- Frames the control console in the top of a robotic mower.
- Datum: ground under the drive axle; x sideways, y rearward, z up, in mm.
- Outside: the top cover's oval edge, through (0, -302, 215), (±133, -160, 236) and (0, 86, 258). The surfaces should run on flush.
- Below: the body has screw seats at (±125.5, -205, 215) and (±119.5, -10, 235), for 2.9 screws from underneath.
- Inside: the console, 136 wide, from about y -250 to 34. It stands on the chassis, while this part moves with the floating body at a collision, so they must never touch.
- The console's lid opens past upright and leans on the front of this part.
- Full sun and rain; 15,000 a year.

Body and console move against each other, so the surround leaves a moat. Its opening is 326 x 178 mm, about 20 mm clear of the console all round, which also gives fingers room at the lid.

From the seam, a rim about 13 mm wide carries on the cover's slope. It then falls as a funnel to the opening and ends in a lip 6 mm deep, which stiffens the free edge and lets rain drip off inside the moat.

The wall is 3.5 mm. Four bosses hang from it down to the body's seats, each 5.8 mm wide at its foot, with a blind pilot hole, so no screw shows from above. A 0.6 mm seam separates it from the cover.

ASA keeps its colour and toughness in sunlight. The double-curved ring is injection moulded, and the outer edge has an upright land 1.5 mm high where the mould parts.

The model, in CadQuery:

```python
"""Surround."""

from math import acos, radians, tan
import cadquery as cq

SMALL = (2.3, 3.2, 6.2)
COVER_WALL = 3.5
SURROUND_LAND = 1.5
# waist point, oval point, slope at the oval
HULL = [
    ((0, -420, 161), (0, -302, 215), 17),
    ((72, -419, 160), (42, -299, 215), 17),
    ((139, -409, 152), (80, -290, 217), 15),
    ((180, -374, 130), (108, -271, 221), 13),
    ((194, -326, 113), (123, -243, 224), 12),
    ((194, -270, 107), (131, -208, 229), 11),
    ((189, -190, 107), (133, -160, 236), 8),
    ((184, -100, 107), (131, -98, 243), 6),
    ((177, 12, 108), (124, 0, 250), 5),
    ((165, 83, 108), (109, 53, 253), 5),
    ((134, 116, 108), (81, 74, 255), 5),
    ((71, 126, 108), (41, 84, 257), 5),
    ((0, 128, 108), (0, 86, 258), 5),
]
OPENING = [(0, -268, 205), (30, -266, 205), (55, -256, 206), (71, -238, 208), (80, -216, 211), (85, -190, 213), (88, -150, 218),
           (89, -98, 223), (86, 0, 230), (74, 38, 233), (55, 51, 235), (28, 57, 236), (0, 58, 237)]
SURROUND_RIM = 14
SURROUND_SCREWS = [(125.5, -205, 215), (119.5, -10, 235)]


def paired(spots):
    """Each spot on the left, and its twin on the right."""
    return [(side * x, *rest) for x, *rest in spots for side in (1, -1)]


def post(d, root, tip, at, draft):
    """A round boss or cored hole along z, d across at its root and drafted toward its tip."""
    height = tip - root
    return cq.Solid.makeCone(d / 2, d / 2 - height * tan(radians(draft)), height, cq.Vector(*at, root), cq.Vector(0, 0, 1))


def pilot(size, mouth, floor, at):
    """The cored hole that a thread-forming screw cuts into."""
    return post(size[0], mouth, floor, at, 0.55)


def closed(half):
    """The points of a left half, continued round the right side."""
    return [cq.Vector(*p) for p in half] + [cq.Vector(-x, y, z) for x, y, z in half[-2:0:-1]]


def spacing(ring):
    """The distance from each point of a ring to the next."""
    return [(b - a).Length for a, b in zip(ring, ring[1:] + ring[:1])]


def loop(ring, steps):
    """A closed spline through a ring; its seam lies at the tail and is square to the middle."""
    start = len(ring) // 2
    square = cq.Vector((ring[start + 1] - ring[start]).x / steps[start], 0, 0)
    parameters = [0.0]
    for step in steps[start:] + steps[:start]:
        parameters.append(parameters[-1] + step)
    return cq.Edge.makeSpline(ring[start:] + ring[:start + 1], tangents=[square, square], parameters=parameters, scale=False)


def tangents(ring):
    """The direction of a closed curve at each of its points."""
    steps = [b - a for a, b in zip(ring, ring[1:] + ring[:1])]
    return [(before.normalized() * after.Length + after.normalized() * before.Length).normalized() for before, after in zip(steps[-1:] + steps, steps)]


def widened(ring, by, z):
    """A ring moved outward in plan, to the heights z given for each point of a half."""
    moved = [p + cq.Vector(t.y, -t.x, 0).normalized() * by for p, t in zip(ring, tangents(ring))]
    return [cq.Vector(p.x, p.y, h) for p, h in zip(moved, [*z, *z[-2:0:-1]])]


def lowered(ring, by):
    return [p - cq.Vector(0, 0, by) for p in ring]


def inset(rings, wall):
    """The rings of the surface that lies one wall inside that through rings."""
    result = []
    for i, ring in enumerate(rings):
        spans = [(rings[k], rings[k + 1]) for k in (i - 1, i) if 0 <= k < len(rings) - 1]
        row = []
        for j, (p, t) in enumerate(zip(ring, tangents(ring))):
            normals = [(high[j] - low[j]).cross(t).normalized() for low, high in spans]
            row.append(p + (normals[0] + normals[-1]) * (wall / (1 + normals[0].dot(normals[-1]))))
        result.append(row)
    return result


def skin(rings, steps):
    """A solid bounded by ruled surfaces from each ring to the next, and from the last back to the first."""
    loops = [loop(ring, steps) for ring in rings]
    faces = [cq.Face.makeRuledSurface(a, b) for a, b in zip(loops, loops[1:] + loops[:1])]
    return cq.Solid.makeSolid(cq.Shell.makeShell(faces)).fix()


def past_oval(oval, by):
    """The ring that carries a surface on inward from its oval, at its slope there."""
    return widened(oval, -by, [p.z + by * tan(radians(slope)) for p, (*_, slope) in zip(oval, HULL)])


def hanging_bosses(spots, size, shell):
    """Screw bosses from their seats up into the wall of a shell, with their pilot holes."""
    bosses = []
    for x, y, z in spots:
        through = cq.Edge.makeLine(cq.Vector(x, y, 0), cq.Vector(x, y, 400)).intersect(shell)
        under = cq.Vector(x, y, min(v.Z for v in through.Vertices()))
        normal = shell.facesIntersectedByLine((x, y, 0), (0, 0, 1))[0].normalAt(under)
        up = normal if normal.z > 0 else normal * -1
        above = cq.Workplane(cq.Plane(under + up, cq.Vector(0, 1, 0).cross(up), up)).rect(40, 40).extrude(40)
        boss = cq.Workplane(obj=post(size[2] - 0.4, z, under.z + 12, (x, y), -0.6)).cut(above)
        bosses.append(boss.cut(cq.Workplane(obj=pilot(size, z, under.z - size[0] / 2 * tan(acos(up.z)) - 0.3, (x, y)))))
    return bosses


def surround_rings(oval):
    """From the seam with the cover over the rim, down the funnel to its lip."""
    opening = closed(OPENING)
    crest = past_oval(oval, SURROUND_RIM + 2.5)
    round_off = [c + (o - c).normalized() * 2.5 for c, o in zip(crest, opening)]
    return [past_oval(oval, 0.6), past_oval(oval, SURROUND_RIM), round_off, opening, widened(opening, -0.6, [z - 6 for *_, z in OPENING])]


def make_surround():
    """Oval surround: a rim flush with the cover and a funnel down to the console's moat."""
    waist, oval = closed([row[0] for row in HULL]), closed([row[1] for row in HULL])
    steps = spacing([(a + b) * 0.5 for a, b in zip(waist, oval)])
    outer = surround_rings(oval)
    inner = inset(outer, COVER_WALL)
    shell = skin([*outer, *inner[::-1], lowered(outer[0], SURROUND_LAND)], steps)
    surround = cq.Workplane(obj=shell)
    for boss in hanging_bosses(paired(SURROUND_SCREWS), SMALL, shell):
        surround = surround.union(boss)
    return surround


result = make_surround()
```
